Six identical sheets make the stator core of a small brushless motor. You are designing the sheet.
- The finished core is 2.1 mm high and is bonded on a tube 4.7 mm in diameter.
- Twelve magnets turn round it, with their inner faces on a 10.24 mm circle. At 39,000 rpm the field in the iron alternates at 3,900 Hz.
- It carries nine coils, each of nine turns in two layers. The wire is 0.225 mm over its enamel and is wound in place through the slots.
- An insulating coat, 0.08 mm thick, lines the slots before winding.
- The teeth of all six sheets must line up when they are stacked on a mandrel.
- Four motors per aircraft and 3,000 aircraft a year make 72,000 sheets.

Six sheets in 2.1 mm means 0.35 mm each, and at 3,900 Hz the iron has to be thin and insulated. M270-35A strip comes that way. At 72,000 a year a progressive die stamps it.

The outside is 10.0 mm, which leaves a 0.12 mm air gap. The bore is 4.74 mm, for 0.02 mm of glue all round. Nine teeth, 0.9 mm wide, end in shoes 0.45 mm deep. The slot mouths are also 0.9 mm, so 0.74 mm remains after coating for a 0.225 mm wire to pass. Along each tooth there is 1.4 mm of room, enough for five turns side by side.

A round notch in the bore, 0.25 mm deep, keys the sheets on the mandrel. It lies behind a tooth, where there is most metal. No web or opening is narrower than the sheet is thick, so the die and its punches hold up. The die is kept sharp enough to hold burrs under 0.02 mm, and the sheets are stacked with their burrs all facing one way. They aren't tumbled, as that would wear off the strip's insulation and could bend the teeth.

CAD program (CadQuery, mm):

```python
"""Lamination."""

import math
import cadquery as cq

TUBE_D = 4.7
STATOR_D = 10
SHEET_T = 0.35
TEETH = 9
YOKE_D, TOOTH_W, SHOE_T, SLOT_MOUTH = 5.9, 0.9, 0.45, 0.9
KEY_W, KEY_DEPTH = 0.6, 0.25  # notch in the bore, by which the stacking mandrel lines up the teeth
GLUE_GAP = 0.02


def stator_slot():
    """One winding slot with its mouth, about the x axis."""
    r_in, r_out = YOKE_D / 2, STATOR_D / 2 - SHOE_T
    # half the angle between the flanks of neighbouring teeth, at either radius
    a_in, a_out = (math.pi / TEETH - math.asin(TOOTH_W / 2 / r) for r in (r_in, r_out))
    x_in, y_in = r_in * math.cos(a_in), r_in * math.sin(a_in)
    x_out, y_out = r_out * math.cos(a_out), r_out * math.sin(a_out)
    mouth = cq.Workplane("XY").center(STATOR_D / 2, 0).rect(4 * SHOE_T, SLOT_MOUTH).extrude(SHEET_T)
    return (
        cq.Workplane("XY")
        .moveTo(x_in, -y_in)
        .lineTo(x_out, -y_out)
        .threePointArc((r_out, 0), (x_out, y_out))
        .lineTo(x_in, y_in)
        .threePointArc((r_in, 0), (x_in, -y_in))
        .close()
        .extrude(SHEET_T)
        .edges("|Z")
        .fillet(0.18)
        .union(mouth)
    )


def stator_key():
    return (
        cq.Workplane("XY")
        .center(TUBE_D / 2 + GLUE_GAP + KEY_DEPTH - KEY_W / 2, 0)
        .circle(KEY_W / 2)
        .extrude(SHEET_T)
    )


def make_lamination():
    sheet = (
        cq.Workplane("XY")
        .circle(STATOR_D / 2)
        .circle((TUBE_D + 2 * GLUE_GAP) / 2)
        .extrude(SHEET_T)
        .cut(stator_key())
    )
    slot = stator_slot()
    for i in range(TEETH):
        sheet = sheet.cut(slot.rotate((0, 0, 0), (0, 0, 1), (180 + 360 * i) / TEETH))
    return sheet


result = make_lamination()
```
